Design the foot on which the rear arch of a row-straddling field machine stands on its pod; 60 a year. Measure x outward from the machine's centre, and y from the arch's middle.

Above the foot, the arch is a welded box of 4 mm plate, 160 mm deep over its faces. At the foot it runs from x = 594 to 1,139. Below lies a 12 mm pad with slots for M16 bolts at x = 660, 860 and 1,040, y = ±40. The bolts can only be entered from below, and nobody can reach a nut inside the box. A 12 mm taper-nosed dowel stands up from the pad at x = 950, y = 0, and locates the pod. Cables rise through a 70 mm hole at x = 770.

The worst side load puts 6.5 kN m on the joint, about 8.5 kN of pull on each outer bolt. The joint stands in rain and wash water.

Since no nut can be reached, the foot itself must hold the threads. That sets its thickness: 15 mm of S355 gives an M16 bolt nearly one diameter of thread.

The same thickness carries the bending. A bolt stands 36 mm from the arch's face plate. If 8.5 kN bends a strip about 100 mm wide as a cantilever, the stress is 306,000/3,750 = 82 MPa.

The plate is laser cut, 559 × 160 mm, then drilled and tapped. It is as deep as the box, and runs 4 mm past it at the inner end and 10 mm at the outer. The dowel hole is round, 12.5 mm, because this foot fixes the pod's position; the pad's slots leave the bolts free to follow. The 70 mm cable hole lies between the first two bolt pairs. It is powder coated after welding, with the six threads plugged and the underside masked: powder would jam the bolts, and in the clamped joint it would creep and let them slacken. The underside gets only a thin zinc primer against the wet.

The model, in FreeCAD:

```python
"""Arch foot."""

import FreeCAD as App
import Part
from FreeCAD import Vector


def grid(xs, ys):
    return [(x, y) for x in xs for y in ys]


def both(*values):
    return [sign * v for v in values for sign in (-1, 1)]


POD_OUT = 1235
RIDGE_X = 990
EAVE_Z = 1860
ROOF_Z = 2000
ARCH_DEPTH = 160
FOOT_Z = 1900
FOOT_T = 15


def roof_x(z):
    """Where the roof's slope is at that height."""
    return POD_OUT - (z - EAVE_Z) * (POD_OUT - RIDGE_X) / (ROOF_Z - EAVE_Z)


FOOT_BOLTS, FOOT_DOWEL, FOOT_DUCT = grid((660, 860, 1040), both(40)), (950, 0), (770, 0)
FOOT_DUCT_D = 70
DOWEL_HOLE = 12.5
TUNNEL_Z = 2190
ARCH_BASE = FOOT_Z + FOOT_T
ARCH_INNER = [(594, ARCH_BASE), (530, 2030), (390, TUNNEL_Z)]


def holes(points, d, t):
    """Holes right through a plate."""
    return [Part.makeCylinder(d / 2, t + 2, Vector(x, y, -1)) for x, y in points]


x0 = ARCH_INNER[0][0] - 4
x1 = roof_x(ARCH_BASE) + 10

foot = Part.makeBox(x1 - x0, ARCH_DEPTH, FOOT_T, Vector(x0, -ARCH_DEPTH / 2, 0))
foot = foot.cut(
    holes(FOOT_BOLTS, 16, FOOT_T)
    + holes([FOOT_DOWEL], DOWEL_HOLE, FOOT_T)
    + holes([FOOT_DUCT], FOOT_DUCT_D, FOOT_T)
)

result = foot
Part.show(result)
```
